We need a bearing for the vane crank where it passes through the turbine flange of a turbocharger housing. Take the flange face as datum. The hole is 9 mm H7, straight through about 10 mm of grey iron. The crank's journal, of 316 stainless, is 6.9 mm over its chrome. An arm runs on the bearing's upper end and a lever on its lower end; their faces are 15.2 mm apart, from 0.9 mm above the datum to 14.3 mm below, and must keep 0.1 to 0.3 mm of float.

The actuator pulls the crank sideways with up to 100 N, 27 mm below the datum. Jammed vanes push back at the arm with up to 236 N, 2.4 mm above it. The crank rocks through 40°, dry, at about 400 °C, with exhaust pressure above. It mustn't seize, leak much or work loose. Yearly need: 20,000.

A dry journal rocking at 400 °C calls for a hard surface, so the bush is 420 stainless, turned from bar, hardened and ground. It is 15 mm long, which leaves 0.2 mm of float between arm and lever. Both ends are ground, since they are the running faces.

The shank is 9.03 mm, a 0.03 mm press fit, with a tapered lead-in 0.8 mm long. A 10 mm collar sits on the flange face, where exhaust pressure pushes it home.

The 7 mm bore leaves the journal about 0.08 mm once the press fit has closed it a little; a closer fit could seize hot. The rod pulls well below the bush, so the shaft tilts and loads the mouths; with jammed vanes, the upper one bears up to 100 + 236 x 15.8 / 13.4 = 378 N. Both mouths are eased by 0.15 mm over 0.8 mm, so that the shaft rides on no sharp edge.

The part in OpenSCAD (millimetres):

```openscad
// Crank bush, upright, with z = 0 at its lower end; the flange face lies at z = 14.2.

$fn = 96;

seat_d = 9;
// the bush's collar, which exhaust pressure holds on the flange face
bush_d = 10;
bush_proud = 0.8;
bush_edge = 0.4;
bush_l = 15;
bush_tight = 0.03;
bore_d = 7;
bush_lead = [0.3, 0.8];
// both mouths of the bore are eased, so that the shaft rides on no edge
bell_w = 0.15;
bell_l = 0.8;

bore = bore_d / 2;
shank = (seat_d + bush_tight) / 2;
collar = bush_d / 2;
seat = bush_l - bush_proud;

rotate_extrude()
    polygon([
        [bore + bell_w, 0],
        [shank - bush_lead[0], 0],
        [shank, bush_lead[1]],
        [shank, seat],
        [collar, seat],
        [collar, bush_l - bush_edge],
        [collar - bush_edge, bush_l],
        [bore + bell_w, bush_l],
        [bore, bush_l - bell_l],
        [bore, bell_l],
    ]);
```
